- The standing half of a pair of grinding discs in a hand mill. Whole maize, dry or soaked, arrives through its middle and leaves as meal at the rim.
- Datum: the flange face that it sits on, and the shaft axis.
- The flange has a 35 mm barrel mouth and three tapped M4 holes, 31.5 mm from the axis at 45°, 135° and 270°. It is 73 mm across between the lobes that carry the holes.
- A 30 mm auger flight reaches 2 to 5 mm past the flange, depending on the setting; its 16.8 mm shaft runs on through.
- The turning disc is 89 mm across, with a flat land outside 78 mm. Its land runs 7 to 10 mm from the flange, and touches this disc at the finest setting.
- Torque 24 N m, thrust 600 N, now and then a small stone.
- 50,000 a year.

Teeth that rub on stones and on each other need hard iron. I cast the disc teeth down on a chill, which turns them white; I expect 450 HB, to be tested. Iron this hard can be drilled only slowly and with carbide, so the three screw holes are cast in, 5 mm wide, with countersinks that sink the heads 1.2 mm below the land. Only land and back are ground, to 7 mm apart.

The opening is 36 mm, just wider than the barrel. From there the face rises 2 mm to the land, so kernels enter a wide space that closes outward. Twelve coarse grooves break them, and 72 fine ones, at least 1.0 mm deep on the land, finish the meal. All have sloping flanks, to leave the mould, and pass the axis by 4 mm, to cross the other disc's grooves like shears.

At 24 N m each screw's share is 24,000 / (3 x 31.5) = 254 N. There is no pilot; the screws alone centre the disc.

The model, in CadQuery:

```python
"""Fixed disc. All but land and back, which take the grinding stock, stays as cast."""

from math import cos, radians, sin, tan
import cadquery as cq

SCREW_R = 31.5
SCREW_ANGLES = (45, 135, 270)
DISC_D, DISC_T, DISC_RIM, DISC_BACK_D = 89, 7, 4.5, 72
LAND_D = 78
DISH = 2
INLET_D = 36
SCREW_HOLE, SCREW_HEAD, SCREW_SUNK = 5, 9, 1.2  # cast in
FINE = (72, 36, (24, 1.3, 0.15), (28, 2.2, 0.15), (40, 1, 0.15), (46, 1.3, 0.15))  # the shallowest place sets the finest meal
COARSE = (12, 20, (12, 1.5, 1), (17, 4.4, 2.5), (26, 3.2, 1.8), (35, 0.3, 0.5))  # take whole kernels and break them
SKEW = 4  # all grooves pass the axis by this, so that the discs shear


def screw_places():
    return [(SCREW_R * cos(radians(a)), SCREW_R * sin(radians(a))) for a in SCREW_ANGLES]


def toothed_disc(back, stock):
    """A dished disc with its face up and its rim land at z = stock; back runs from the rim inward and up to the dish."""
    land, top = LAND_D / 2 + stock * (LAND_D - INLET_D) / 2 / DISH, 0.6
    disc = (
        cq.Workplane("XZ")
        .polyline([(INLET_D / 2 + 0.2, -DISH), (land, stock), (DISC_D / 2 - 0.15, stock), (DISC_D / 2, -DISC_RIM), *back])
        .close()
        .revolve(360, (0, 0, 0), (0, 1, 0))
    )
    for count, slope, *stations in (FINE, COARSE):
        sections = []
        for r, deep, floor in stations:
            wide = floor + (deep + top) * tan(radians(slope))
            points = [(-floor - SKEW, -deep), (floor - SKEW, -deep), (wide - SKEW, top), (-wide - SKEW, top)]
            sections.append(cq.Wire.makePolygon([cq.Vector(r, y, z) for y, z in points], close=True))
        groove = cq.Solid.makeLoft(sections, True)
        grooves = cq.Workplane("XY").polarArray(0, 0, 360, count).eachpoint(lambda loc: groove.moved(loc))
        disc = disc.cut(grooves)
    return disc


stock = 0

back, head, hole = -DISC_T - stock, SCREW_HEAD / 2 + SCREW_SUNK, SCREW_HOLE / 2
screw_hole = (
    cq.Workplane("XZ")
    .polyline([(0, 1), (head + 1, 1), (hole + 0.1, hole + 0.1 - head), (hole, -DISC_RIM), (hole + 0.2, -DISC_T - 1), (0, -DISC_T - 1)])
    .close()
    .revolve(360, (0, 0, 0), (0, 1, 0))
)
screw_holes = cq.Workplane("XY").pushPoints(screw_places()).eachpoint(lambda loc: screw_hole.val().moved(loc))

result = toothed_disc(
    [(DISC_BACK_D / 2 - 3 * stock, back), (INLET_D / 2 + 0.2, back), (INLET_D / 2, -DISC_RIM)], stock
).cut(screw_holes)
```
